A robot forearm carries two toothed belts on its open side, and this cover closes them in. Datum: the wrist's tilt axis on the forearm's flat seam; x toward the tool, y across, mm.

- Seam outline, y at each x: −42 to 86 at −406, where the forearm's back face cuts it off; −50 to 94 at −389; −48 to 92 at −275; −10 to 79 at −195; −32 to 54 at −75; a rounded end at 47.
- M4 threads: (−394, 2), (−222, −8), (−222, 76.5), (−36, −31), (−36, 43).
- Between cover and seam lies a foam gasket, held to 1 mm by 8 mm shim rings at the screws.
- Pulleys: up to 54 across at (0, 0), and 39 at (−287, 58) and (−354, 58). The highest ends 19.5 above the seam.
- Welding spatter and grinding dust outside; knocks from fixtures.
- It hangs far out on the arm, so weight counts.
- Fitters remove it to change belts. 400 a year.

Spatter would burn through a plastic cover, and the curved outline would need a press tool in sheet. I cast it from A356 in sand moulds with walls of 4 to 5 mm, light enough for the end of an arm. Two places differ: the end wall at the root is 8 mm thick, and round the screw wells only about 2 mm is left.

The crown is 26 mm high over the tilt axis and 30 at the root. Over the axis the inside is 22 high. With the 1 mm gasket that makes 23, so the pulley at 19.5 has 3.5 mm of air over its middle and about 2 at its rim, where the crown curves down.

Five bosses, about 12 mm across at the seam, stand on the shim rings. The screws therefore clamp metal to metal and the foam is never crushed further. Each screw grips only 7 mm of boss, and its head lies at the bottom of an 8 mm well, out of the way of fixtures. The crown is rounded at both ends. At the root, though, the raw casting reaches 5 mm past the forearm's back face, and that lip would catch. This end is therefore milled flat at x = −406, flush with that face, which leaves 8 mm of wall there.

CAD program (build123d, mm):

```python
"""Belt cover. The wrist's tilt axis lies at x = 620, y = 0; z = 0 is the cover's rim, 1 mm above the forearm's seam."""

import math
from bisect import bisect
from collections import namedtuple
from functools import cache
from itertools import accumulate
from build123d import *

Holes = namedtuple("Holes", "places d depth")  # each place lies in a mouth, its z pointing out of the metal


def lift(at, z):
    return at * Pos(0, 0, z)


def spots(at, points):
    return [at * Pos(u, v) for u, v in points]


def raised(holes, z):
    return [lift(p, z) for p in holes.places]


CLEAR = {3: 3.4, 4: 4.5, 5: 5.5, 6: 6.6, 8: 9, 10: 11}
DRAFT = 1.2
STOCK = 3
RING_X = 190
RING_T = 24
WRIST_X = RING_X + RING_T
SEAM_STOCK = 2
BEAM_DEPTH = 37
COVER_WALL = 4
BEAM_ROWS = [(209, -50, 94, 30, BEAM_DEPTH), (300, -52, 94, 30, BEAM_DEPTH), (345, -48, 92, 29, BEAM_DEPTH), (385, -26, 87, 27, BEAM_DEPTH), (425, -10, 79, 26, BEAM_DEPTH),
             (500, -23, 62, 26, 32), (545, -32, 54, 26, 24), (570, -38, 51, 26, 24), (667, -47, 47, 26, 24)]
COVER_FULLNESS = 4
BEAM_ENDS = dict(start=(22, "flat"), end=(47, "z"))
COVER_SCREWS, COVER_GRIP, COVER_BOSS = [(398, -8), (584, -31), (584, 43), (398, 76.5), (226, 2)], 7, 14
COVER_BOLTS = Holes(spots(Pos(0, 0, COVER_GRIP), COVER_SCREWS), CLEAR[4], COVER_GRIP + 1)
COVER_SINKS = Holes(raised(COVER_BOLTS, 24), 8, 24)


def sketch(points, at=Pos()):
    """An outline with its corners rounded, on the plane of a place."""
    if sum(a[0] * b[1] - b[0] * a[1] for a, b in zip(points, points[1:] + points[:1])) < 0:
        points = points[::-1]
    with BuildSketch(Plane(at)) as drawn:
        Polygon(*[p[:2] for p in points], align=None)
        for u, v, r in (p for p in points if len(p) > 2 and p[2]):
            fillet(drawn.vertices().sort_by_distance((u, v, 0))[0], r)
    return drawn.sketch


def turn(profile, at=Pos(), mode=Mode.ADD):
    """Revolves a profile of (radius, z) about the z axis of a place."""
    revolve(sketch(profile, at * Rot(90, 0, 0)), Axis(at), mode=mode)


def drill(*sets):
    for h in sets:
        with Locations(*h.places):
            Cylinder(h.d / 2, h.depth, align=(Align.CENTER, Align.CENTER, Align.MAX), mode=Mode.SUBTRACT)


def section(x, y0, y1, z0, z1, n, mid, slope, side):
    """The outline across X at x: y0 to y1 wide at height mid, z0 to z1 high; n from 2, an ellipse, to 6, nearly square."""
    y, half, edges = (y0 + y1) / 2, (y1 - y0) / 2, []
    for high in (z1 - mid, z0 - mid):
        lean = min(slope * abs(high), 0.6 * half)
        turns = [k * math.pi / 400 for k in range(401)]
        rise = [abs(math.sin(t)) ** (2 / n) if 0 < k < 400 else 0 for k, t in enumerate(turns)]
        fine = [Vector(x, y + (half - lean * r) * math.copysign(abs(math.cos(t)) ** (2 / n), math.cos(t)), mid + high * r) for t, r in zip(turns, rise)]
        run = [0, *accumulate((b - a).length for a, b in zip(fine, fine[1:]))]
        marks = [(bisect(run, s := run[-1] * k / 12) - 1, s) for k in range(1, 12)]
        points = [fine[0], *(fine[i] + (fine[i + 1] - fine[i]) * ((s - run[i]) / (run[i + 1] - run[i])) for i, s in marks), fine[-1]]
        ways = [Vector(0, -lean, way * high).normalized() * (run[-1] / 12) for way in (1, -1)]
        edges.append(Edge.make_spline(points, ways, parameters=list(range(13)), scale=False))
    return Wire([edges[side < 0], Edge.make_line((x, y0, mid), (x, y1, mid))] if side else edges)


def rounded(row, depth, how):
    """Rows that close an end: a barrel about "y" or "z", or "flat" with an edge of that radius."""
    x, y0, y1, z0, z1, n, mid = row
    y, out = (y0 + y1) / 2, []
    for f in (0.12, 0.2, 0.3, 0.4, 0.5, 0.6, 0.7, 0.8, 0.87, 0.93, 0.97, 0.99, 1):
        crown = 1 - (1 - f) ** 4 * 1.3
        fy, fz = {"y": (crown, f), "z": (f, crown), "flat": (1, 1)}[how]
        edge = abs(depth) * (1 - f) * (how == "flat")
        out.append((x + depth * (1 - math.sqrt(1 - f * f)), y + (y0 - y) * fy + edge, y + (y1 - y) * fy - edge,
                    mid + (z0 - mid) * fz + edge, mid + (z1 - mid) * fz - edge, n, mid))
    return out


def even(rows, count=40):
    """Rows at even steps, on curves that pass through the given ones and never overshoot them."""
    steps = [math.hypot(b[0] - a[0], max(abs(v - u) for u, v in zip(a[1:5], b[1:5]))) for a, b in zip(rows, rows[1:])]
    rates = [[(v - u) / h for u, v in zip(a, b)] for a, b, h in zip(rows, rows[1:], steps)]
    slopes = [rates[0], *([2 * p * q / (p + q) if p * q > 0 else 0 for p, q in zip(a, b)] for a, b in zip(rates, rates[1:])), rates[-1]]
    out = []
    for i in range(count):
        s, k = i * sum(steps) / (count - 1), 0
        while k < len(steps) - 1 and s > steps[k]:
            s, k = s - steps[k], k + 1
        t, h = s / steps[k], steps[k]
        out.append([(1 + 2 * t) * (1 - t) ** 2 * a + t * (1 - t) ** 2 * h * p + t * t * (3 - 2 * t) * b + t * t * (t - 1) * h * q
                    for a, b, p, q in zip(rows[k], rows[k + 1], slopes[k], slopes[k + 1])])
    return out


def flowing(rows, at, start, end, side=0):
    """A smooth body along X through rows (x, y0, y1, z0, z1, n, mid); side 1 or -1 gives the half above or below mid."""
    rows = even(rounded(rows[0], *start) + rows[1:-1] + rounded(rows[-1], -end[0], end[1])[::-1])
    near = [(rows[max(k - 1, 0)], rows[min(k + 1, len(rows) - 1)]) for k in range(len(rows))]
    steep = [min(math.hypot(1, max(abs(b[1] - a[1]), abs(b[2] - a[2])) / (b[0] - a[0])), 4) for a, b in near]
    return Solid.make_loft([at * section(*r, math.tan(math.radians(DRAFT + 0.3)) * s, side) for r, s in zip(rows, steep)])


@cache
def beam_skin(side):
    """The forearm's beam (-1) or its belt cover (1) as cast, with their seam on z = 0."""
    rows = [(x, low, high, -depth, crown, COVER_FULLNESS if side > 0 else 6, -side * SEAM_STOCK) for x, low, high, crown, depth in BEAM_ROWS]
    return flowing(rows, Pos(), side=side, **BEAM_ENDS)


@cache
def cover_room(boss_d=COVER_BOSS):
    rows = [[x, low + COVER_WALL + 1, high - COVER_WALL - 1, -BEAM_DEPTH, crown - COVER_WALL, COVER_FULLNESS, -STOCK] for x, low, high, crown, _ in BEAM_ROWS]
    rows[0][0], rows[-1][0] = WRIST_X + 8, rows[-1][0] - COVER_WALL - 1
    with BuildPart() as hollow:
        add(flowing(rows, Pos(), (16, "flat"), (BEAM_ENDS["end"][0] - COVER_WALL - 1, "z"), side=1))
        for place in spots(Pos(), COVER_SCREWS):
            turn([(0, -5), (boss_d / 2 - 1, -5), (boss_d / 2, 30), (0, 30)], place, Mode.SUBTRACT)
    return hollow.part


@cache
def cover_shell():
    with BuildPart() as cover:
        add(beam_skin(1))
        add(cover_room(), mode=Mode.SUBTRACT)
        split(bisect_by=Plane.XY, keep=Keep.TOP)
    return cover.part


with BuildPart() as cover:
    add(cover_shell())
    split(bisect_by=Plane.YZ.offset(WRIST_X), keep=Keep.TOP)  # milled flush with the forearm's back face, so that no lip catches
    drill(COVER_SINKS, COVER_BOLTS)

result = cover.part
```
